A steel bar closes on the long side of a layer of bottle crates and pushes them into line. It needs a facing that touches the crates, and that facing is the part wanted here.

- The bar's face is 50 high and 1,190 long. It has M6 threads at ±90 and ±420 from its middle, and flush screw heads at ±280 and ±560.
- The layer is 1,200 long. Similar bars close on the short sides at the same time, so nothing may stand past the layer's corners.
- The crates (HDPE) should stand 8 to 12 mm off the bar, so that hooks above it enter their hand holes correctly. Level with the bar, each of the four crates along it has two flat uprights, 36 wide, and between them a panel that is set 7 mm back.
- It presses with up to 1,178 N, several times a minute, and crates slide along it. Wet and sticky surroundings.
- Fitters replace it when worn. Yearly need: 50.

Crates rub on this face in every cycle, so it should slide well, spare the HDPE and take up little water. Acetal does that, and comes as flat bar: 50 x 10, sawn to 1,190 and drilled. Only the crates' uprights touch it, on 4 x 2 x 36 x 50 = 14,400 mm². The pressure is negligible, 1,178 N over that area, or 0.08 MPa, so wear and screw heads decide the thickness.

At 10 mm it holds the crates in the middle of the allowed distance. A countersunk M6 head sits 0.3 below the surface and still has about 6 mm of plastic under it. All four heads face the crates' panels, not their uprights, so the crates don't touch steel as the facing wears. It is due for replacement once the uprights have worn 2 mm into it, because the crates then stand only 8 mm off the bar.

The length leaves 5 mm free at each corner of the layer. Four screws at ±90 and ±420 hold it, and it covers the bar's other screw heads. It is symmetrical end for end, so either end can go left.

The model, in FreeCAD:

```python
"""Long centring rail. Z runs along it from one end, so its middle lies at Z = 595; the side toward the crates faces -X."""

import FreeCAD as App
import Part
from FreeCAD import Vector

RIGHT = Vector(1, 0, 0)
CLEAR = {5: 5.5, 6: 6.6, 8: 9, 10: 11, 12: 13.5, 14: 15.5, 16: 17.5, 20: 22, 24: 26}  # ISO 273 medium
SUNK = 0.3  # of a countersunk head

LINER = {"w": 10, "h": 50}
LONG_GRIP = {"length": 1190, "screws": (-420, -90, 90, 420)}


def countersink(shape, screw, points, way, depth, sunk=SUNK):
    """Clearance holes for ISO 10642 heads."""
    mouth = 2.24 * screw + 2 * sunk
    for p in points:
        shape = shape.cut(Part.makeCylinder(CLEAR[screw] / 2, depth, p, way))
        shape = shape.cut(Part.makeCone(mouth / 2, 1, mouth / 2 - 1, p, way))
    return shape


section = LINER
length = LONG_GRIP["length"]
screws = LONG_GRIP["screws"]

rail = Part.makeBox(section["w"], section["h"], length, Vector(-section["w"] / 2, -section["h"] / 2, 0))
rail = countersink(rail, 6, [Vector(-section["w"] / 2, 0, length / 2 + t) for t in screws], RIGHT, section["w"])

result = rail.removeSplitter()
Part.show(result)
```
